The tilting table of an outdoor telescope platform has two upright side bars with an open space of 84 mm between them. This part closes that space on one face and ties the bars together, so they stay square.

Measure x from the middle between the bars, z from their lower edge, and depth outward from their seats:
- M3 threads in the seats at x = ±48, z = 4.5 and 18.
- The seats end at lips, at x = ±53.3.
- A plate lies across the top at z = 24.
- When the table tilts, the part sinks behind a fixed cover whose inner face is at depth 3.5. It moves up to 0.2 mm outward on the way and mustn't touch, screw heads included.
- It sees dew and handling.

Two go into each platform, so 100 are needed a year.

A flat plate closes the gap and braces the bars at the same time. It is cut by laser from aluminium sheet, then drilled and countersunk in a jig, and anodised against dew.

The fixed cover limits the thickness. A 3 mm plate leaves 0.5 mm, and still 0.3 mm when the tilt moves it outward. Raised screw heads would use that up, so the four holes are countersunk to 7.5 mm and the heads lie below the surface.

The plate is 106 mm long between lips 106.6 mm apart, and 23.7 mm high under the top plate. That gap of 0.3 mm on three sides lets it drop in without filing. Corners are rounded to 1 mm.

With two screws one above the other at each end, the plate resists the bars leaning; one screw at each end would let them pivot.

The part in CadQuery (millimetres):

```python
"""Upper cover, drawn lying flat: y is the brief's z, and z is its depth outward from the seats."""

import cadquery as cq

CLEARANCE = {3: 3.4, 4: 4.5, 5: 5.5, 6: 6.6}
COVER_T = 3
COVER_SINK_D = 7.5
COVER_GAP = 0.3
CHEEK_H = 24
CHEEK_X = 48  # the line of its screws
UPPER_COVER_L, UPPER_COVER_R, UPPER_SCREW_H = 106, 1, (4.5, 18)
UPPER_COVER_HOLES = [(s * CHEEK_X, h) for s in (-1, 1) for h in UPPER_SCREW_H]

result = (
    cq.Workplane("XY")
    .box(UPPER_COVER_L, CHEEK_H - COVER_GAP, COVER_T, centered=(True, False, False))
    .edges("|Z")
    .fillet(UPPER_COVER_R)
    .faces(">Z")
    .workplane(origin=(0, 0, COVER_T))
    .pushPoints(UPPER_COVER_HOLES)
    .cskHole(CLEARANCE[3], COVER_SINK_D, 90)
)
```
